- This front plate of a pneumatic indexing table brings in the air and stops two racks.
- Datum: table centre (x), base (z). It lies flush in a pocket 14 mm deep, 146 mm wide, z 4.5 to 56, but only to 51 in the middle.
- The racks, 39.6 mm across with 22 mm bores, land on its back at x ±40, z 33. One can press with 4,130 N: 880 N from air, 3,250 N from its teeth.
- An M10 × 1 stop screw on each rack axis may have to take 14.2 J over 12 mm, 1,180 N on average, and must be lockable from the front.
- Supplies A and B: G1/8, 7 bar. Lanes behind: A (67, 42.7), B (67, 22.2), step (−67, 42.7), return (−64.5, 18.5) through a G1/8 flow valve.
- Lock cylinder feeds: A (9, 44.5), B (7.5, 28.6), return (−7.5, 28.6).
- O-rings in the pocket's floor seal round each lane and feed.
- To run the table back and forth, the step and return lines need G1/8 ports of their own, and an M3 grub screw must be able to shut the return feed.
- M8 × 1 switches at (0, 13.5) and (±58, 35.5).
- 600 a year; splashes.

All connections and adjusters meet in this plate, so it is milled from 6061-T6, drilled from its edges and anodised.

A landing rack presses on about 700 mm² of the back. 4,130 N / 700 mm² is 6 MPa, so the aluminium needs no insert. Three M6 screws surround each landing place, so the push falls inside their triangle and doesn't prise the plate out.

The stop screw's head has a seat 8 mm deep, which would leave only 6 mm of thread. An 18 mm boss on the back adds 5 mm, and it enters the rack's 22 mm bore with 2 mm to spare all round. Beside each screw is a 5 mm deep pocket for a clamp, with a conical seat.

The cross drillings lie 10 mm under the face. There they meet the G1/8 ports just below their 8.5 mm of thread, and short holes from the back join them to the lanes. Pressed-in balls close their ends. Two more G1/8 ports tap the step and return lines.

The model, in CadQuery:

```python
"""Port plate. Outer face at z = 0; x runs from the table's centre, and y is the height above the base, the brief's z."""

import cadquery as cq
from math import atan2, radians, tan

M3 = (3, 0.5)
M4 = (4, 0.7)
M6 = (6, 1)
G18 = (9.73, 0.907)
SENSOR = (8, 1)
STOP_THREAD = (10, 1)
CLEAR = {M6: 6.6}
MOUTH = 0.4
PORT_W, PORT_T, PORT_LOW, PORT_HIGH, PORT_DIP, PORT_GAP = 146, 14, 4.5, 56, 51, 0.15
DIP_INNER, DIP_OUTER, DIP_R, PORT_R = 23, 34.5, 20, 8
PORTS = {"A": (11.5, 42), "B": (30, 14), "C": (-11.5, 42), "D": (-19.5, 13.5)}
VALVE = (-64.5, 18.5)
PORT_TAP = 8.5
PORT_DEPTH = 11.5
STEM_BORE = 6
PORT_SCREWS = [(s * x, z) for x, z in [(58.5, 49.2), (15.5, 27), (50, 10.6)] for s in (-1, 1)]
HEAD_D = 10.5
HEAD_DEPTH = 6.2
LOCK_SENSOR = (0, 13.5)
RACK_SENSORS = [(-58, 35.5), (58, 35.5)]
CLAMP_W = 12
CLAMP_ARM = 14
CLAMP_DEPTH = 5
CONE_D = 11.5
STOP_SEAT_D = 13.5
STOP_SEAT_DEPTH, STOP_BOSS_D, STOP_BOSS_H = 8, 18, 5  # the bosses reach into the hollow racks
RACK_X = 40
RACK_Z = 33
BORES = [(-RACK_X, RACK_Z), (RACK_X, RACK_Z)]
FEED_D = 2.5
DRILLING_D = 2.95
LANES = {"A": (67, 42.7), "B": (67, 22.2), "X": (-67, 42.7), "Y": VALVE}  # from end to end of the housing
FRONT_FEEDS = {"A": (9, 44.5), "B": (7.5, 28.6), "Y": (-7.5, 28.6)}  # into the front bolt's cylinder, beyond the travel of its seals
PORT_LAYER = 10
PORT_LINK_TAP = 3
PORT_DRILLINGS = [  # each runs from the plate's edge through its first place to its second
    (LANES["A"], (PORTS["A"][0], LANES["A"][1])), (LANES["X"], (PORTS["C"][0], LANES["X"][1])),
    (LANES["B"], (FRONT_FEEDS["B"][0], 12.5)), ((FRONT_FEEDS["B"][0], 12.5), FRONT_FEEDS["B"]),
    (LANES["Y"], (FRONT_FEEDS["Y"][0], 15.5)), ((FRONT_FEEDS["Y"][0], 15.5), FRONT_FEEDS["Y"])]
CLAMP_SCREWS = [(s * (RACK_X - CLAMP_ARM), RACK_Z) for s in (-1, 1)]
PORT_LINKS = [LANES["A"], LANES["B"], LANES["X"], FRONT_FEEDS["A"], FRONT_FEEDS["B"]]
PORT_TAPPED_LINKS = [FRONT_FEEDS["Y"]]


def level(z=0):
    return cq.Workplane("XY", origin=(0, 0, z))


def drillings(lines, width, low, layer):
    """Mouth, outward direction and depth of each cross drilling of an end plate."""
    found = []
    for first, last in lines:
        first, last = cq.Vector(*first, -layer), cq.Vector(*last, -layer)
        out = (first - last).normalized()
        to_edge = (width / 2 - abs(first.x)) / abs(out.x) if abs(out.x) > 0.5 else first.y - low
        mouth = first + out * to_edge
        found.append((mouth, out, (mouth - last).Length + DRILLING_D / 2))
    return found


PORT_BORES = drillings(PORT_DRILLINGS, PORT_W - 2 * PORT_GAP, PORT_LOW + PORT_GAP, PORT_LAYER)


def core(thread):
    return round((thread[0] - thread[1]) * 20) / 20


def port_blank(gap=0):
    """Plate with its outline set in by the gap all round."""
    shift = gap * tan(atan2(PORT_HIGH - PORT_DIP, DIP_OUTER - DIP_INNER) / 2)
    half = [
        (PORT_W / 2 - gap, PORT_LOW + gap),
        (PORT_W / 2 - gap, PORT_HIGH - gap),
        (DIP_OUTER + shift, PORT_HIGH - gap),
        (DIP_INNER + shift, PORT_DIP - gap),
    ]
    corners = half + [(-x, z) for x, z in reversed(half)]
    return (
        level()
        .polyline(corners).close()
        .extrude(-PORT_T)
        .edges("|Z").filter(lambda e: abs(e.Center().x) > DIP_OUTER + 1)
        .fillet(PORT_R - gap)
        .edges("|Z").filter(lambda e: DIP_INNER + 1 < abs(e.Center().x) < DIP_OUTER + 1)
        .fillet(DIP_R - gap)
        .edges("|Z").filter(lambda e: abs(e.Center().x) < DIP_INNER + 1)
        .fillet(DIP_R + gap)
    )


def cross_drill(body, bores):
    tip = DRILLING_D / 2 / tan(radians(118 / 2))
    for mouth, out, depth in bores:
        end = mouth - out * depth
        body = body.cut(cq.Solid.makeCylinder(DRILLING_D / 2, depth + 1, end, out))
        body = body.cut(cq.Solid.makeCone(DRILLING_D / 2, 0, tip, end, out * -1))
    return body


plate = port_blank(PORT_GAP)
plate = plate.union(level(-PORT_T).pushPoints(BORES).circle(STOP_BOSS_D / 2).extrude(-STOP_BOSS_H))

plate = (
    plate.copyWorkplane(level())
    .pushPoints(PORT_SCREWS)
    .cboreHole(CLEAR[M6], HEAD_D, HEAD_DEPTH)
    # G1/8 ports, ISO 228
    .pushPoints([*PORTS.values(), VALVE])
    .cskHole(G18[0], G18[0] + 2 * MOUTH, 90, depth=PORT_TAP)
    .pushPoints([*PORTS.values(), VALVE])
    .hole(core(G18), PORT_DEPTH)
    .copyWorkplane(level(-PORT_DEPTH))
    .pushPoints([VALVE])
    .cskHole(STEM_BORE, STEM_BORE + 2 * MOUTH, 90)
    # for M8 x 1 proximity switches
    .copyWorkplane(level())
    .pushPoints([LOCK_SENSOR, *RACK_SENSORS])
    .cskHole(SENSOR[0], SENSOR[0] + 2 * MOUTH, 90)
)

plate = (
    plate.copyWorkplane(level())
    .pushPoints([(side * (RACK_X - CLAMP_ARM / 2), RACK_Z) for side in (-1, 1)])
    .slot2D(CLAMP_ARM + CLAMP_W, CLAMP_W)
    .cutBlind(-CLAMP_DEPTH)
    .copyWorkplane(level())
    .pushPoints(BORES)
    .cboreHole(STOP_THREAD[0], STOP_SEAT_D, STOP_SEAT_DEPTH)
    .copyWorkplane(level(-CLAMP_DEPTH))
    .pushPoints(CLAMP_SCREWS)
    .cskHole(M4[0], CONE_D, 90)
)

plate = (
    plate.copyWorkplane(level(-PORT_T))
    .pushPoints(PORT_LINKS)
    .circle(FEED_D / 2)
    .cutBlind(PORT_T - PORT_LAYER)
    .copyWorkplane(level(-PORT_T))
    .pushPoints(PORT_TAPPED_LINKS)
    .circle(M3[0] / 2)
    .cutBlind(PORT_LINK_TAP)
    .copyWorkplane(level(-PORT_T))
    .pushPoints(PORT_TAPPED_LINKS)
    .circle(core(M3) / 2)
    .cutBlind(PORT_LINK_TAP + 2 * M3[1])
)

result = cross_drill(plate, PORT_BORES)
```
